Each release gate of a ball-dropping drone has two of these cheeks, 36 mm apart, so 800 a year. The gate rocks 29 degrees on a shaft; that axis is the datum, with x down the lane and y away from the floor.

Between the cheeks sit five 6 mm cross pins, fixed with M3 screws, at (55.2, -39.8), (44, -23), (25, -9), (-36, 1) and (-62, -12). The first blocks a ball; the last wears a 10 mm sleeve that turns, and comes down behind it to stop the next. A push rod's M3 bolt passes at (-10, 28). The hub has 12.9 mm spigots.

The shut ball is 150 mm across, with its centre at (0, -95). It can push forward with 20 N, and the rod answers with 70 N.

A flat cheek that joins seven points is quickest to rout: 2 mm phenolic laminate, one outline, six holes of 3.2 mm and one of 13 mm for the hub.

The outline follows the pins as a slim bow over the ball, with a short horn up to the push rod. Wide radii of 12 to 60 mm along the bow keep the stress even. The front arm carries about 1.2 N m where it passes the third pin, shared by two cheeks. On a section about 15 mm high and 2 mm thick, less the pin's 3.2 mm hole, that is some 8 MPa, low for this laminate.

The front tip extends past the first pin to give its screw an edge. Toward the ball it is rounded to 4 mm about the pin's axis, which leaves 2.4 mm of laminate beside the screw's hole. With 2.4 mm more there, the tip would reach 1.2 mm into the ball's outline. A full-size ball would then meet the two cheeks' edges before the pin, and rest slightly further back. That won't do: the edges are rounded in outline only, and their square corners would chafe the ball in flight. A ball that touches the pin has its centre 78 mm from the pin's axis, and so 74 mm from the tip. Level with the cheeks' inner faces the ball's radius is 72.8 mm, so it rests on the pin and clears them by 1.2 mm. Since the tip is round about the pin, it keeps this gap while the gate opens.

The plate is the same from both faces, so one shape serves both cheeks.

CAD program (build123d, mm):

```python
"""Gate plate. Drawn about the gate's shaft, with u along x and w along y; ROLLERS and LINK count from the shut ball's centre."""

import math
from build123d import *

BALL_D = 150
GATE_W = 95
GATE_T = 2
ROLLER_D = 6
GATE_HUB = 15
CATCH = (BALL_D + ROLLER_D) / 2 * math.sqrt(0.5)
ROLLERS = ((CATCH, CATCH), (44, 72), (25, 86), (-36, 96), (-62, 83))  # the first holds the ball, the last parts it from the next
LINK = (-10, 123)


def outline(corners, radius=0):
    """A face through corners (x, y) or (x, y, radius)."""
    with BuildSketch() as face:
        with BuildLine():
            Polyline(*[c[:2] for c in corners], close=True)
        make_face()
        for c in corners:
            if r := c[2] if len(c) > 2 else radius:
                fillet(face.vertices().sort_by_distance((c[0], c[1], 0))[0], r)
    flat = face.sketch.faces()[0]
    return flat if flat.normal_at().Z > 0 else -flat


(a, b, c, d, e), link = [(u, w - GATE_W) for u, w in ROLLERS], (LINK[0], LINK[1] - GATE_W)
# The first corner is round about the first pin's axis, so that the ball meets the pin and not the cheeks.
edge = [(a[0] - 0.6, a[1] - 5.6, 4), (a[0] + 7, a[1] + 0.5, 4), (b[0] + 5, b[1] + 4, 20), (c[0] + 5, c[1] + 6, 20), (link[0] + 5, link[1] + 7, 5), (link[0] - 7, link[1] + 5, 5), (d[0] - 2, d[1] + 8, 12),
        (e[0] - 8, e[1] + 2, 4), (e[0] - 2, e[1] - 7, 4), (d[0] + 2, d[1] - 9, 30), (0, -11, 60), (c[0] - 3, c[1] - 6, 30), (b[0] - 5, b[1] - 3, 30)]
with BuildPart() as part:
    extrude(outline(edge), amount=GATE_T)
    with Locations(a, b, c, d, e, link):
        Hole(1.6)
    Hole(GATE_HUB / 2 - 1)

result = part.part
```
